On a spindle moulder, wood up to 100 mm thick is pushed along a fence past an upright cutter. Datum: the spindle's axis and the table top.

- The working face must be settable from 49 mm in front of the axis to 6 mm behind it, and stay in line on both sides of the cutter.
- Two M12 clamp screws, 185 mm apart, stand in table threads 98 mm behind the axis. A second pair of threads is at 68 mm, for larger tools.
- The screws are 150 mm long under the head, with 24 mm washers, and want their seat 120 to 127 mm above the table.
- Tools up to 140 mm across reach 98 mm above the table. Above them stands a 49 mm sleeve.
- Chips leave to the rear, where a hood takes two M8 screws 100 mm apart.
- Wooden facings, which close the gap beside the tool, are bolted to the working face, with two bolts on each side of the cutter.
- The wood pushes with up to 300 N.
- 1,200 a year.

Two separate fences could be set out of line, so this is one grey iron casting, 560 mm long and 122 mm high. Both faces are milled in one pass. Sand casting suits its deep, curved walls at this volume.

- The walls are 13 mm thick at the top, with about 230 mm between the faces for the tool. Their draft of 1 degree leaves 11 mm at the foot of the front walls, and 9 mm at the foot of the others.
- Two 10 mm holes through each face, 75 mm apart and 60 mm above the table, take the bolts of the wooden facings.
- A 21 mm bridge joins them from 101 mm up, above the tools. Its round cut-out of 97 mm radius clears the sleeve at every setting.
- Two slots, 13 x 67 mm, give an M12 screw 55 mm of travel, which is the range asked for.
- Pads round the slots stand 2 mm proud, so only they need milling on top. They put the washers at 124 mm.
- The walls turn in at the back and leave a 120 mm chip opening. The hood's threads are in the bridge above it.
- A 3 mm bevel under the front edge keeps dust from holding the wood off the face.

CAD program (build123d, mm):

```python
"""Fence. Origin: on the table, in the middle of the working face."""

import math
from build123d import *

UP = (0, 0, 1)
RIGHT = (1, 0, 0)
BACK = (0, 1, 0)
FRONT = (0, -1, 0)
CUT = Mode.SUBTRACT
PITCH = {4: 0.7, 5: 0.8, 6: 1, 8: 1.25, 10: 1.5, 12: 1.75}  # coarse threads
DRAFT = 1
CAST_R = 4
FENCE_L = 560
FENCE_DEEP = 170
FENCE_H = 122
FENCE_GAP = 230
FENCE_WALL, BRIDGE_T, BRIDGE_R, BRIDGE_Y, BRIDGE_L, FLARE_R = 13, 21, 97, 10, 520, 75
FENCE_PAD, FENCE_PAD_W, FENCE_PAD_L = 2, 34, 88
CHIP_OPENING, FENCE_R, FENCE_STOCK, HEEL_Y, HEEL_STOCK = 120, 6, 5, 145, 2
FACING_HOLES, FACING_Z = (168, 243), 60
HOOD_HOLES, HOOD_TAPPED = [(x, FENCE_DEEP, FENCE_H - BRIDGE_T / 2) for x in (-50, 50)], 16  # M8, for an extraction hood
CLAMP_X = 92.5
CLAMP_Y = 117
FENCE_OUT, FENCE_IN, DUST_RELIEF, FACING_D = 30, 25, 3, 10
SLOT_Y, SLOT_L, SLOT_W = CLAMP_Y + (FENCE_OUT - FENCE_IN) / 2, FENCE_OUT + FENCE_IN + 12, 13


def core_d(d):
    """The tap drill of a coarse thread."""
    return round(d - PITCH[d] + 0.01, 1)


def span(size, middle=0):
    return (middle - size / 2, middle + size / 2)


def rectangle(u, v, r=0):
    return [(u[0], v[0], r), (u[1], v[0], r), (u[1], v[1], r), (u[0], v[1], r)]


def facing(place, way):
    """The plane through a place that looks one way. Looking FRONT its axes are x and z; looking RIGHT, y and z."""
    return Plane(origin=place, x_dir=BACK if way[0] else RIGHT, z_dir=way)


def level(z):
    return Plane.XY.offset(z)


def sketch(plane, outline):
    """A face through corners (u, v), or (u, v, radius)."""
    with BuildSketch(plane) as face:
        Polygon(*[p[:2] for p in outline], align=None)
        for u, v, r in (p for p in outline if len(p) == 3 and p[2]):
            fillet(face.vertices().sort_by_distance((u, v, 0))[0], r)
    return face.sketch


def prism(plane, outline, amount, mode=Mode.ADD):
    extrude(sketch(plane, outline), amount, dir=plane.z_dir, mode=mode)


def lump(u, v, r, z0, z1, draft=DRAFT, plane=Plane.XY, end_r=0):
    """A block with round corners that narrows from z0 to z1, where its edge may be rounded."""
    with BuildPart() as solid:
        tapered(plane.offset(z0), rectangle(u, v, r), z1 - z0, draft=draft)
        if end_r:
            fillet(solid.faces().sort_by(Axis(plane.origin, plane.z_dir))[-1 if z1 > z0 else 0].edges(), end_r)
    return solid.part


def drafted(u, v, r, z0, z1, draft=DRAFT, mode=Mode.ADD, plane=Plane.XY, end_r=0):
    add(lump(u, v, r, z0, z1, draft, plane, end_r), mode=mode)


def tapered(plane, outline, amount, mode=Mode.ADD, draft=DRAFT):
    """An outline drawn away from the parting."""
    extrude(sketch(plane, outline), abs(amount), dir=plane.z_dir * math.copysign(1, amount), taper=draft, mode=mode)


def block(x, y, z, mode=Mode.ADD):
    with Locations((sum(x) / 2, sum(y) / 2, sum(z) / 2)):
        Box(abs(x[1] - x[0]), abs(y[1] - y[0]), abs(z[1] - z[0]), mode=mode)


def rods(d, places, way, length, mode=Mode.ADD):
    with Locations(*[Plane(origin=p, z_dir=way) for p in places]):
        Cylinder(d / 2, length, align=(Align.CENTER, Align.CENTER, Align.MIN), mode=mode)


def drill(d, places, way, depth):
    rods(d, places, way, depth, CUT)


def tap(d, places, way, depth):
    """Blind threads, drilled three pitches deeper."""
    drill(d, places, way, depth)
    drill(core_d(d), places, way, depth + 3 * PITCH[d])


def lathe(profile, mode=Mode.ADD, centre=(0, 0)):
    """A half section (r, z) turned about z."""
    revolve(sketch(facing((*centre, 0), FRONT), profile), Axis((*centre, 0), UP), mode=mode)


def fence_casting():
    """Parted at the bridge's top. The walls turn in behind the clamps, and the chips leave between them."""
    end, gap, t, under, front = FENCE_L / 2, FENCE_GAP / 2 - 1, FENCE_WALL, FENCE_H - BRIDGE_T, -FENCE_STOCK
    side, back, opening = gap + t + 3, FENCE_DEEP - 1, CHIP_OPENING / 2
    wall = [(gap, front, 3), (end, front, 3), (end, t, CAST_R), (gap + t, t, FENCE_R), (gap + t, back, FENCE_R + t),
            (opening, back, CAST_R), (opening, back - t, CAST_R), (gap, back - t, FENCE_R)]
    bridge = [(-t, front), (BRIDGE_L / 2, front), (BRIDGE_L / 2, t - 1), (side, t - 1, FLARE_R), (side, FENCE_DEEP, 10), (-t, FENCE_DEEP)]
    heel = [(HEEL_Y, -FENCE_STOCK), (FENCE_DEEP, -FENCE_STOCK), (FENCE_DEEP, -HEEL_STOCK), (HEEL_Y + 0.1, -HEEL_STOCK)]  # a step for the vise
    with BuildPart() as casting:
        block((0, FENCE_L), (-FENCE_DEEP, 2 * FENCE_DEEP), (under, FENCE_H))
        tapered(level(FENCE_H), wall, -FENCE_H - FENCE_STOCK)
        fillet(casting.faces().filter_by(Plane.XY).sort_by(Axis.Z)[1].inner_wires()[0].edges(), 3)
        tapered(level(FENCE_H), bridge, -BRIDGE_T - 5, Mode.INTERSECT)
        tapered(level(FENCE_H), wall, -FENCE_H - FENCE_STOCK)
        prism(facing((0, 0, 0), RIGHT), heel, end, CUT)
        drafted(span(FENCE_PAD_W, CLAMP_X), span(FENCE_PAD_L, SLOT_Y), 12, FENCE_H, FENCE_H + FENCE_PAD + FENCE_STOCK)
        fillet(casting.faces().filter_by(Plane.XY).sort_by(Axis.Z)[-2].inner_wires()[0].edges(), FENCE_PAD + 0.5)
        mirror(about=Plane.YZ)
        lathe([(0, FENCE_H), (BRIDGE_R, FENCE_H), (BRIDGE_R + 0.6, under), (0, under)], CUT, (0, BRIDGE_Y))
    return casting.part


with BuildPart() as fence:
    add(fence_casting())
    block((-FENCE_L, FENCE_L), (0, 2 * FENCE_DEEP), (0, FENCE_H + FENCE_PAD), Mode.INTERSECT)  # foot, pads, and both faces in line
    prism(facing((-FENCE_L / 2, 0, 0), RIGHT), [(0, 0), (DUST_RELIEF, 0), (0, DUST_RELIEF)], FENCE_L, CUT)
    with BuildSketch(level(FENCE_H - BRIDGE_T)):
        with Locations((-CLAMP_X, SLOT_Y), (CLAMP_X, SLOT_Y)):
            SlotOverall(SLOT_L, SLOT_W, rotation=90)
    extrude(amount=BRIDGE_T + FENCE_PAD, mode=CUT)
    drill(FACING_D, [(s * x, 0, FACING_Z) for s in (-1, 1) for x in FACING_HOLES], BACK, FENCE_WALL)
    tap(8, HOOD_HOLES, FRONT, HOOD_TAPPED)

result = fence.part
```
